Hoses and cables loop round the elbow of a welding robot. Partway round, a clamp must hold the bundle well out from the arm housing, and this part carries that clamp. Datum: the outer of two M8 threads in a pad under the housing, in mm, seen from above.
- Second M8 thread: (0, 30). The pad spans X -22 to 22 and Y -16 to 46 at its root; draft and a rounded rim leave it flat from X -18.6 to 18.6 and Y -12.6 to 42.6.
- Clamp: centre at (70, 213), level with the pad's face and standing upward. Two M6 screws at (57.6, 243.6) and (82.4, 182.4).
- Load: 200 N in any direction, from the weight and whip of the bundle.
- The clamp should not give more than 1 mm.
- Spatter and damp.
- 1,500 needed yearly.

Pad and clamp share one level, so a flat plate does the job without a bend. It is laser-cut from 10 mm S235, rounded along its upper edge, tapped, and zinc plated.

The clamp's centre is 196 mm from the inner screw, where a downward pull bends the plate most. There it is about 60 mm wide, less the screw's hole, so 200 N gives 39,200 / 850 = 46 MPa. Stiffness counts for more: the clamp sinks by 200 × 196³ / (3 × 210,000 × 5,000) = 0.5 mm.

The outline starts as narrow as the pad, then widens and leans over toward the clamp. All corners of the outline are rounded. The bundle moves only 7 mm above the plate, and a square edge would chafe it, so the edge of the upper face is rounded to 2 mm all round.

The clamp's M6 screws go straight into the plate. Its 10 mm gives them more than one and a half diameters of thread, and no nuts are needed below. The M8 holes are 9 mm.

The part in build123d (millimetres):

```python
"""Elbow bracket, seen from above.

The brief's datum, the outer M8 thread, is at (0, -128) here. Pad and clamp both lie on the upper face, Z = 10.
"""

import math
from collections import namedtuple
from build123d import *

Faced = namedtuple("Faced", "name way level")
Seat = namedtuple("Seat", "name way level spots d depth cored lead", defaults=(0, 1))
Drilled = namedtuple("Drilled", "name way level spots d depth")
Grooved = namedtuple("Grooved", "name way level spots d depth island")
Reamed = namedtuple("Reamed", "name way level spots d depth through", defaults=(False,))
Tapped = namedtuple("Tapped", "name way level spots d depth through reach headings", defaults=(False, 0, ()))
Chamfered = namedtuple("Chamfered", "name way level spots d depth", defaults=(1.5,))
Pocket = namedtuple("Pocket", "name way level outline depth")
Clamp = namedtuple("Clamp", "bore wide high long pitch")
Angle = namedtuple("Angle", "foot leg wide foot_holes leg_holes")


def polar(r, angle, centre=(0, 0)):
    return centre[0] + r * math.cos(math.radians(angle)), centre[1] + r * math.sin(math.radians(angle))


def bearing_of(a, b):
    return math.degrees(math.atan2(b[1] - a[1], b[0] - a[0]))


def ring(d, count, first=0, centre=(0, 0)):
    return [polar(d / 2, first + 360 * k / count, centre) for k in range(count)]


def grid(us, vs):
    return [(u, v) for u in us for v in vs]


def tangents(outline):
    """For each circle, the direction from its centre to where the belt leaves it."""
    return [bearing_of(a, b) - math.degrees(math.acos((a[2] - b[2]) / math.dist(a[:2], b[:2]))) for a, b in zip(outline, outline[1:] + outline[:1])]


WRIST_TO_FLANGE = 200
PITCH = {3: 0.5, 4: 0.7, 5: 0.8, 6: 1, 8: 1.25, 10: 1.5, 12: 1.75, 14: 1.5, 16: 2, 20: 1.5, 24: 3, 36: 2}
CLEAR = {3: 3.4, 4: 4.5, 5: 5.5, 6: 6.6, 8: 9, 10: 11, 12: 13.5, 16: 17.5}
DRILL_POINT = 140
SEAL_LEAD = 30  # degrees, of the chamfer that leads an O-ring into its bore
BASE_FLOOR = 14
CHEEK_IN = -10
GASKET = 1.5
BALANCER_Y = -194
CRADLE_GAP = 184
CRADLE_THICK = 56
CRADLE_FACES = (BALANCER_Y + CRADLE_GAP + CRADLE_THICK, BALANCER_Y - CRADLE_GAP - CRADLE_THICK)
MOTOR_4_FACE = -235
COVER_4_TOP = 114
RIGHT_RIM = -170
CABLE_FACE = RIGHT_RIM - GASKET
CABLE_COVER = (8, 38, 6)  # flange, height, wall
SPOOL_LENGTH = 150
SMALL_CLAMP, HARNESS_CLAMP, DRESS_CLAMP = Clamp(20, 48, 36, 30, 33), Clamp(30, 57, 42, 30, 40), Clamp(52, 86, 66, 30, 66)  # cable clamps to DIN 3015, groups 3, 4 and 6
PEDESTAL = 540  # height of the pad under the "deck" clamp
MAST_FACE = CRADLE_FACES[0] - 6
BRACKET_SHEET = 10
HUB_BRACKET = Angle(280, 200, 80, grid((228, 262), (-22, 22)), grid((175,), (-HARNESS_CLAMP.pitch / 2, HARNESS_CLAMP.pitch / 2)))
ELBOW_PAD_FACE = -192
ELBOW_SCREWS = grid((0,), (-128, -98))
GUN_BACK = WRIST_TO_FLANGE + SPOOL_LENGTH
CLAMPS = {
    "base harness": (HARNESS_CLAMP, "base", "+Z", BASE_FLOOR + 4, (-405, -44), 0),
    "deck": (HARNESS_CLAMP, "frame", "+Z", PEDESTAL, (92, -112), -40),
    "hub": (HARNESS_CLAMP, "hub bracket", "+X", BRACKET_SHEET, (0, HUB_BRACKET.leg_holes[0][0]), 90),
    "arm inside low": (HARNESS_CLAMP, "lower arm", "+Y", -312, (38, 462), 90),
    "arm inside high": (HARNESS_CLAMP, "lower arm", "+Y", -332, (12, 712), 90),
    "housing under": (HARNESS_CLAMP, "arm housing", "+X", MOTOR_4_FACE - 0.5, (62, 46), 0),
    "housing rear": (SMALL_CLAMP, "housing cover", "-X", MOTOR_4_FACE - COVER_4_TOP, (150, 215), 90),
    "forearm": (SMALL_CLAMP, "forearm", "-Y", 64, (515, 0), 0),
    "base dress": (DRESS_CLAMP, "base", "+Z", BASE_FLOOR + 4, (-405, 36), 0),
    "riser": (DRESS_CLAMP, "riser plate", "+Y", CHEEK_IN + 4, (0, 785), 90),
    "mast": (DRESS_CLAMP, "mast", "+Y", MAST_FACE + BRACKET_SHEET, (-372, 835), 102),
    "arm low": (DRESS_CLAMP, "lower arm", "-Y", -346, (58, 450), 90),
    "arm high": (DRESS_CLAMP, "lower arm", "+X", 171, (-309, 1005), 0),  # on the arm's front
    "elbow": (DRESS_CLAMP, "elbow bracket", "+Z", ELBOW_PAD_FACE, (70, 85), 22),
    "housing top": (DRESS_CLAMP, "arm housing", "+Z", 332, (205, 0), -143),
    "housing side": (DRESS_CLAMP, "arm housing", "-Y", -128, (-70, 292), 180),
    "fork": (DRESS_CLAMP, "cable cover", "-Y", CABLE_FACE - CABLE_COVER[1], (-170, 0), 18),
    "gun": (DRESS_CLAMP, "gun bracket", "-X", GUN_BACK, (-56, 134), -20),
}


def clamp_spots(name):
    clamp, _, _, _, spot, turn = CLAMPS[name]
    return ring(clamp.pitch, 2, turn + 90, spot)


ELBOW_BRACKET = [(-12, -134, 10), (12, -134, 10), (94, 44, 12), (62, 126, 12), (44, 118, 12), (-12, -92, 10)]
EDGE_ROUND = 2  # round the upper face, so that it doesn't chafe the bundle


def tube(inside, outside, start, end, lead=0):
    edge = (-lead,) if lead else ()
    return [(inside / 2, start, *edge), (outside / 2, start, *edge), (outside / 2, end, *edge), (inside / 2, end, *edge)]


Flat = namedtuple("Flat", "outline thick holes windows cuts", defaults=((), ()))


def tapped_through(name, spots, d, thick):
    return Tapped(name, "+Z", thick, spots, d, thick, True)


ELBOW_FLAT = Flat(ELBOW_BRACKET, BRACKET_SHEET, [(ELBOW_SCREWS, CLEAR[8])], (), [tapped_through("clamp", clamp_spots("elbow"), 6, BRACKET_SHEET)])
WAYS = {"+X": Vector(1, 0, 0), "-X": Vector(-1, 0, 0), "+Y": Vector(0, 1, 0), "-Y": Vector(0, -1, 0), "+Z": Vector(0, 0, 1), "-Z": Vector(0, 0, -1)}


def point(way, level, spot=(0, 0)):
    k = "XYZ".index(way[-1])
    return Vector(*spot[:k], level, *spot[k:2])


def place(way, level, spot=(0, 0), turn=0):
    """A frame on a face, Z along way; its X lies turn degrees from the first of the two other axes toward the second."""
    return Plane(point(way, level, spot), x_dir=point(way, 0, polar(1, turn)), z_dir=WAYS[way]).location


def belt(outline, axis="Z", level=0):
    """The face inside an outline."""
    if len(outline) == 1:
        return Face(Wire.make_circle(outline[0][2], Plane(place("+" + axis, level, outline[0]))))
    leave, edges = tangents(outline), []
    for k, (a, b) in enumerate(zip(outline, outline[1:] + outline[:1])):
        sweep = (leave[k] - leave[k - 1]) % math.copysign(360, a[2])
        arc = [point(axis, level, polar(a[2], leave[k - 1] + f * sweep, a)) for f in (0, 0.5, 1)]
        edges += [Edge.make_three_point_arc(*arc), Edge.make_line(arc[2], point(axis, level, polar(b[2], leave[k], b)))]
    return Face(Wire(edges))


def corners(profile):
    """A closed profile (r, z, size) corner by corner: one point if sharp, two for a chamfer (size < 0), three on a radius."""
    out = []
    for a, b, c in zip(profile[-1:] + profile[:-1], profile, profile[1:] + profile[:1]):
        here = Vector(b[:2])
        back, on = (Vector(a[:2]) - here).normalized(), (Vector(c[:2]) - here).normalized()
        if len(b) == 2:
            out.append([here])
        elif b[2] < 0:
            out.append([here - back * b[2], here - on * b[2]])
        else:
            half = math.radians(back.get_angle(on)) / 2
            out.append([here + back * b[2] / math.tan(half), here + (back + on).normalized() * b[2] * (1 / math.sin(half) - 1), here + on * b[2] / math.tan(half)])
    return [[(p.X, p.Y) for p in corner] for corner in out]


def section(profile, where=Location()):
    """The face of a profile, to be revolved about the Z of where."""
    points = [[Vector(r, 0, z) for r, z in corner] for corner in corners(profile)]
    edges = []
    for corner, after in zip(points, points[1:] + points[:1]):
        if len(corner) > 1:
            edges.append(Edge.make_line(*corner) if len(corner) == 2 else Edge.make_three_point_arc(*corner))
        edges.append(Edge.make_line(corner[-1], after[0]))
    return Face(Wire(edges)).moved(where)


def spun(profile, axis="Z", spot=(0, 0)):
    return Solid.revolve(section(profile, place("+" + axis, 0, spot, -100)), 360, Axis(point(axis, 0, spot), WAYS["+" + axis]))


def core_size(cut):
    """The drill under a tapped or reamed hole, and how deep its full diameter goes."""
    if isinstance(cut, Tapped):
        return round((cut.d - PITCH[cut.d]) * 10 - 0.01 * (cut.d == 12)) / 10, max(cut.depth + 2 * PITCH[cut.d], cut.reach)
    return cut.d - 0.2, cut.depth + 0.505


def mouths(cut):
    """A frame at the mouth of each hole, Z toward the tool."""
    if isinstance(cut, Tapped) and cut.headings:
        return [place(cut.way, cut.level, spot, heading) * Rot(0, 90, 0) for spot, heading in zip(cut.spots, cut.headings)]
    return [place(cut.way, cut.level, spot) for spot in cut.spots]


def machine(cuts):
    """Takes seats and holes out of the part that is being built."""
    tools = []
    for cut in cuts:
        if isinstance(cut, Faced):
            continue
        if isinstance(cut, Pocket):
            tools.append(Solid.extrude(belt(cut.outline, cut.way[1], cut.level), WAYS[cut.way] * -cut.depth))
            continue
        r = cut.d / 2
        profile = [(0, 1), (r, 1), (r, -cut.depth), (0, -cut.depth)]
        if isinstance(cut, Seat) and cut.lead:
            profile[:2] = [(0, 0), (r + cut.lead, 0), (r, -cut.lead)]
        if isinstance(cut, Grooved):
            profile = tube(cut.island, cut.d, -cut.depth, 1)
        if isinstance(cut, Chamfered):
            profile[:2] = [(0, 0), (r + cut.depth * math.tan(math.radians(SEAL_LEAD)), 0)]
        if isinstance(cut, (Tapped, Reamed)) and not cut.through:
            core, deep = core_size(cut)
            profile[-1:] = [(core / 2, -cut.depth), (core / 2, -deep), (0, -deep - (core <= 25) * core / 2 / math.tan(math.radians(DRILL_POINT / 2)))]
        tool = spun(profile)
        tools += [tool.moved(mouth) for mouth in mouths(cut)]
    add(tools, mode=Mode.SUBTRACT)


flat = ELBOW_FLAT

with BuildPart() as piece:
    extrude(belt(flat.outline), flat.thick, (0, 0, 1))
    fillet(piece.faces().sort_by(Axis.Z)[-1].edges(), EDGE_ROUND)
    for window in flat.windows:
        extrude(belt(window), flat.thick, (0, 0, 1), mode=Mode.SUBTRACT)
    machine([Drilled("holes", "+Z", flat.thick, spots, d, flat.thick) for spots, d in flat.holes] + list(flat.cuts))

result = piece.part
```
